This conductor takes the full output of a 5 kW RF combiner, 500 V and 10 A rms at 13.56 MHz, down to a low-pass filter on a lower circuit board. It passes through a 26 x 16 mm opening in an earthed shelf, 26 mm being the side-to-side size. From the centre of that opening, the combiner board's edge lies 7 mm forward and an earthed screen 12 mm to the rear; the combiner board's top is 41.6 mm above the top of the filter board, which is 1.6 mm thick and will be slotted to suit under the opening's centre. The conductor goes in from above once both boards are fixed; 600 are needed a year.

Two soldered ends at different heights and a drop through a hole suggest a flat strip with one bend. I cut it from 1 mm copper, 12 mm wide, bend it to a right angle and plate it with silver. The current keeps to the outer 0.02 mm, so a wide flat strip uses its copper well: about 0.2 W is lost at 10 A.

The upright is straight, so it can be lowered through the shelf into the filter board's slot. In the opening it has 7 mm of air at each side and 7.5 mm in front and behind. The peak is 500 x √2 = 707 V, or about 0.1 kV per mm across the smallest gap, where air stands roughly 3.

The upright ends 2 mm below the filter board, which leaves an edge to solder. The top leg reaches 20 mm forward, so 13 mm of it lies on the combiner board. It also sets the height, because it rests on that board while the joints are made.

CAD program (build123d, mm):

```python
"""Input strap. x = y = 0 is the centre of the shelf's opening, with y forward; z = 0 lies 101 mm below the filter board's top."""

from build123d import *

PCB, STANDOFF = 1.6, 10
T = 2
PLATE_Z = 111
PLATE_T = 20
PLATE_TOP = PLATE_Z + PLATE_T
SPREADER_T = 10
DECK_Z = PLATE_TOP + SPREADER_T
DECK_TOP = DECK_Z + PCB
STRAP_W = 12
STRAP_T = 1
FILTER_Z = PLATE_Z - STANDOFF - PCB


def fold(plane, points, start, end, t=T):
    """Sheet bent along a middle line, inside radius one thickness, from start to end along the plane's normal."""
    with BuildSketch(plane.offset(start)) as section:
        with BuildLine():
            FilletPolyline(*points, radius=1.5 * t)
        trace(line_width=t)
    extrude(section.sketch, end - start, dir=plane.z_dir)


z = DECK_TOP + STRAP_T / 2
with BuildPart() as strap:
    fold(Plane.YZ, [(0, FILTER_Z - 2), (0, z), (20, z)], -STRAP_W / 2, STRAP_W / 2, STRAP_T)

result = strap.part
```
